- Carries the movement of a hand lever through a gearbox lid and shifts a sliding clutch dog inside.
- Heights run from the lower end of the lid's bronze bush, upward.
- Bush: bore 12 mm, from 0 to 41.2 mm. Oil must not pass up through it.
- Lever hub: bore 12 mm, from 41.3 to 56.9 mm, with a 4 mm cross hole at 48.9 mm, square to the lever's arm.
- Dog: 36 mm across, on a level axis that passes 12 mm to the side of the lever's and runs along the arm at mid-swing. Rim at -10.1 mm, with a groove 6.2 mm wide whose floor is at -15.1 mm. A bought hardened pin, 6 × 14 mm, runs in the groove.
- The lever swings 12 degrees each way; the dog must move 4.2 mm in all. Its jaws part after 3 mm.
- Hand force: 50 N at 78 mm from the axis.
- Gear oil below, weather above. 200 a year.

The dog needs 2.1 mm each way from 12 degrees of swing, so the pin sits at 2.1 / sin 12° = 10 mm from the axis. A disc 36 mm across and 7 mm thick carries it, with 5 mm of steel outside the hole. The hole is 5.97 mm, a press fit. With its top flush, the pin hangs 7 mm below the disc, enters the groove by 4 mm and stays 1 mm off the floor. The groove's 0.2 mm of play comes off the stroke: the dog moves 2 × 10 mm × sin 12° - 0.2 mm = 4.0 mm, 0.2 mm short of the brief. Its jaws part after 3 mm, so the clutch still lets go with 1 mm to spare, but the brief's stroke is missed as drawn. The hole must move out to (2.1 mm + 0.1 mm) / sin 12° = 10.6 mm from the axis (CRANK_R in the program): the dog then moves 2 × 10.6 mm × sin 12° - 0.2 mm = 4.2 mm, and 4.4 mm of steel stays outside the hole.

Disc and shaft are turned in one piece from C45. The shaft is 11.95 mm, to run in the bush, and ends 2 mm below the top of the lever's hub. A 4 mm cross hole takes the pin that joins the two.

An O-ring groove 33 mm up keeps the oil in. Its root is 8.8 mm, the weakest section: 50 N × 78 mm = 3.9 N m gives about 29 MPa in torsion.

The model, in CadQuery:

```python
"""Crank shaft. The lower end of the lid's bush, from which the brief counts heights, is at z = 75.1 here."""

import cadquery as cq

RUN = 0.05
EDGE = 0.5
ORING_DEPTH = 1.6
ORING_WIDTH = 2.7
CRANK_R = 10
LEVER_HUB_TOP = 132
CRANK_D = 12
CRANK_DISC = (68, 75)
CRANK_DISC_D = 36
CRANK_SEAL_V = 108
LEVER_PIN_V = 124
PRESS_PIN_HOLE = 5.97


def oring_groove(bore, middle):
    return (
        cq.Workplane("XY", origin=(0, 0, middle - ORING_WIDTH / 2))
        .circle(bore / 2 + ORING_DEPTH)
        .circle(bore / 2 - ORING_DEPTH)
        .extrude(ORING_WIDTH)
    )


def cross_hole(d, z, reach=60):
    return cq.Workplane("YZ", origin=(0, 0, z)).circle(d / 2).extrude(reach, both=True)


disc = (
    cq.Workplane("XY", origin=(0, 0, CRANK_DISC[0]))
    .circle(CRANK_DISC_D / 2)
    .extrude(CRANK_DISC[1] - CRANK_DISC[0])
    .edges("%CIRCLE")
    .chamfer(EDGE)
)

shaft = (
    cq.Workplane("XY", origin=(0, 0, CRANK_DISC[1]))
    .circle((CRANK_D - RUN) / 2)
    .extrude(LEVER_HUB_TOP - 2 - CRANK_DISC[1])
    .faces(">Z")
    .edges()
    .chamfer(EDGE)
)

press_pin_hole = (
    cq.Workplane("XY", origin=(CRANK_R, 0, CRANK_DISC[0]))
    .circle(PRESS_PIN_HOLE / 2)
    .extrude(CRANK_DISC[1] - CRANK_DISC[0])
)

result = (
    disc.union(shaft)
    .cut(oring_groove(CRANK_D, CRANK_SEAL_V))
    .cut(press_pin_hole)
    .cut(cross_hole(4, LEVER_PIN_V))
)
```
